Above the doors of a switchgear cell a rail ties the two front posts together, holds up the roof's front edge and catches the upper lock rod. Design that rail, for 300 cells a year.

Take x from the centre line, y back from the frame's front face, z from the ground. The posts' inner edges are at x = ±400 and the roof's underside is at z = 1,697. The doors shut 3 in front of y = 0. A door switch hangs under the rail at x = 280 to 320, on a plate whose top is at z = 1,647.

The lock rod is 24 x 6 and rises at x = 207, y = 16 to 22. Locked, its tip is at z = 1,668; open, it is 35 lower. If an arc puts 8 kPa on 0.89 x 1.67 m of doors, that is 12 kN, and this rod end takes a quarter: 3 kN forward. The relay cabinet on the roof weighs 70 kg.

One bent channel can be roof support, cross tie and lock keeper at once. It is 3 mm S235, 800 long, with a 50 web at the front and two 40 flanges pointing back, laser-cut and bent, then welded into the frame and powder coated.

The upper flange supports the roof. The lower one lies at z = 1,647, where the switch plate needs it. The locked rod stands 21 through it, and the open rod clears it by 14.

The rod's slot is 28 x 7, which leaves 2 at each end and 0.5 on each face. Arc pressure pushes the rod against the slot's front edge, only 12.5 behind the web, so the flange hardly bends there. Bearing is 3,000 N / (24 x 3) = 42 MPa. Between the posts the rail is bent forward by 3,000 x 193 x 607 / 800 = 440 N m, or about 190 MPa at the flanges' back edges, against a yield of 235; the roof, welded on top, helps. Behind the slot 17.5 of flange runs through.

Half the cabinet's weight, 350 N at mid-span, gives 350 x 800 / 4 = 70 N m, or about 11 MPa.

CAD program (CadQuery, mm):

```python
"""Head rail, drawn with y up and z toward the front.

The origin is the middle of the web's front face: x = 0, y = 0, z = 1,672 in the cell.
"""

import cadquery as cq

FRAME_T = 3
OPENING = 400
CROSS_H = 50
CROSS_FLANGE = 40
LOCK_X = 186
LOCK_ROD_W = 24
LOCK_ROD_Y = (16, 22)
LOCK_ROD_OFF = 21


def channel(length, web, flange, t=FRAME_T):
    """A bent channel along x, its web on z = 0 and its flanges toward -z."""
    base = cq.Workplane("XY", origin=(0, 0, -flange))
    outside = (
        base.box(length, web, flange, centered=(True, True, False))
        .edges("|X and >Z")
        .fillet(2 * t)
    )
    inside = (
        base.box(length, web - 2 * t, flange - t, centered=(True, True, False))
        .edges("|X and >Z")
        .fillet(t)
    )
    return outside.cut(inside)


rod_slot = cq.Workplane(
    "XY",
    origin=(LOCK_X + LOCK_ROD_OFF, -CROSS_H / 4, -(LOCK_ROD_Y[0] + LOCK_ROD_Y[1]) / 2),
).box(LOCK_ROD_W + 4, CROSS_H / 2, LOCK_ROD_Y[1] - LOCK_ROD_Y[0] + 1)

result = channel(2 * OPENING, CROSS_H, CROSS_FLANGE).cut(rod_slot)
```
